We need the top member of a machine table's rear beam, which carries two guide rails for sliding heads. It is welded between end plates 1,584 apart and onto two upright flanges 200 apart over their outsides.

Take mid-length as x 0, the front edge as y 0.
- Rail feet are 55 wide, centred on y 35 and 172. Each has eight pairs of M6 × 14 screws, 200 apart along x and 35 across, through a 6 mm foot.
- The front rail must be located by this part. The rear one is set later by running a head along it, and wants 1 mm of side room.
- A clamping bar stands on 12 mm spacers at y 103, held by fifteen M6 × 30 screws at 105 pitch.

Each head can lift the front rail with 1.7 kN and the bar with 1.4 kN. Rails must lie flat after welding. Yearly need: 300.

Welding will bend any long bar, so the rail seats have to be cut afterwards. I take 200 × 10 mm S235 flat, sawn to 1,584 mm, and mill 3 mm off along both edges once the frame is welded and relieved. Seats and threads come from one set-up, so the rails follow the same datum.

Milling leaves a land in the middle, 81 mm wide. Its front face, at y 62.5, is the shoulder for the front rail's foot. Its rear face, at y 143.5, stays 1 mm clear of the other foot. The land also carries the clamping bar, with 10 mm of thread under it.

Under the rails 7 mm remains. If one pair of screws takes a head's whole lift, each pulls 850 N. On about π × 6 × 7 × 0.5 = 66 mm² of thread that is 13 MPa.

CAD program (CadQuery, mm):

```python
"""Rail beam. Flat bar with two milled rail seats; the land between them locates the front rail and carries the lock bar."""

import cadquery as cq

TABLE_W = 1600
TABLE_D = 700
END_T = 8
FRAME_IN = TABLE_W - 2 * END_T
BEAM_W = 200
BEAM_T = 7
BEAM_Y = TABLE_D - BEAM_W
RAIL_Y = (535, 672)
RAIL_FOOT = 55
RAIL_PITCH, RAIL_GAUGE, RAIL_PAIRS = 200, 35, 8
RAIL_HOLES = [(RAIL_PITCH * (k - (RAIL_PAIRS - 1) / 2), j * RAIL_GAUGE / 2) for k in range(RAIL_PAIRS) for j in (-1, 1)]
LAND_H, RAIL_FLOAT = 3, 1  # land that milling leaves between the rail seats, and the rear rail's room to align
LAND_FRONT, LAND_BACK = RAIL_Y[0] + RAIL_FOOT / 2 - BEAM_Y, RAIL_Y[1] - RAIL_FOOT / 2 - RAIL_FLOAT - BEAM_Y
LOCK_Y = 603
LOCK_BAR_PITCH = 105
LOCK_BAR_SCREWS = 15
LOCK_BAR_X = [LOCK_BAR_PITCH * (k - (LOCK_BAR_SCREWS - 1) / 2) for k in range(LOCK_BAR_SCREWS)]

bar = cq.Workplane("XY", origin=(0, 0, -BEAM_T)).box(FRAME_IN, BEAM_W, BEAM_T, centered=(True, False, False))
land = cq.Workplane("XY", origin=(0, LAND_FRONT, 0)).box(
    FRAME_IN, LAND_BACK - LAND_FRONT, LAND_H, centered=(True, False, False)
)

# Tapped holes through the beam, at the thread's major diameter.
result = (
    bar.union(land)
    .copyWorkplane(cq.Workplane("XY", origin=(0, 0, LAND_H)))
    .pushPoints(
        [(x, rail + y - BEAM_Y) for rail in RAIL_Y for x, y in RAIL_HOLES]
        + [(x, LOCK_Y - BEAM_Y) for x in LOCK_BAR_X]
    )
    .hole(6)
)
```
